This is the moving rod of a single-acting lift cylinder, one per lifting cart, 100 a year. It pushes a pair of chain sheaves upward through 800 mm.

Datum is the seat where the piston meets the rod's lower end. The piston's sleeve, bored 40.1 mm, covers the first 30 mm. An M12 screw comes up through the piston and reaches 17.5 mm past the seat. At full stroke, the gland with its 40 mm rod seal and wiper ends 90 mm above datum. The sheave head has a blind socket, bored 40.1 mm and 35 deep, whose floor is 1,000 mm above datum. The sheaves' axle is at 1,035 mm, and nothing guides the head sideways.

The greatest thrust is 22.6 kN. The rod is pushed up through the seal at assembly and works in dust and damp.

Buckling decides whether 40 mm is enough. The rod is held at the gland and free at the axle, 945 mm higher, so its effective length is 1,890 mm. Euler gives π² x 210,000 x 125,700 / 1,890² = 73 kN, 3.2 times the thrust. A 30 mm rod would buckle at 23 kN, no margin at all.

I saw it 1,000 mm long from hard-chromed C45 piston-rod bar, 40 f7. The seal needs a smooth, round surface along the whole stroke, and this bar arrives that way, polished after plating to Ra 0.2 at most. Plain ground bar, chromed afterwards, would come out thicker and rougher, and need finishing again. The chrome protects the rod from rust and grit.

The upper end tapers at 15° over 5 mm, down to 37.3 mm, so it enters the rod seal without cutting its lip. Turning the taper leaves an edge in the chrome, which I round and polish. The lower end is square, to seat the piston, and is tapped M12 for 26 mm. The screw uses 17.5 of that, about one and a half diameters. It carries only the piston, because thrust goes through the seat.

The model, in CadQuery:

```python
"""Ram."""

import math
import cadquery as cq

RAM_D = 40
RAM_Z = (1075, 2075)
LEAD_IN, LEAD_IN_ANGLE = 5, 15  # for the seals, as ISO 5597

LEAD_IN_STEP = 2 * LEAD_IN * math.tan(math.radians(LEAD_IN_ANGLE))

long = RAM_Z[1] - RAM_Z[0]
ram = (
    cq.Workplane("XZ")
    .polyline([
        (0, 0),
        (RAM_D / 2, 0),
        (RAM_D / 2, long - LEAD_IN),
        ((RAM_D - LEAD_IN_STEP) / 2, long),
        (0, long),
    ])
    .close()
    .revolve(360, (0, 0), (0, 1))
    .faces("<Z").workplane().hole(12, 26)
    .faces("<Z").workplane().hole(10.2, 34)
)

result = ram
```
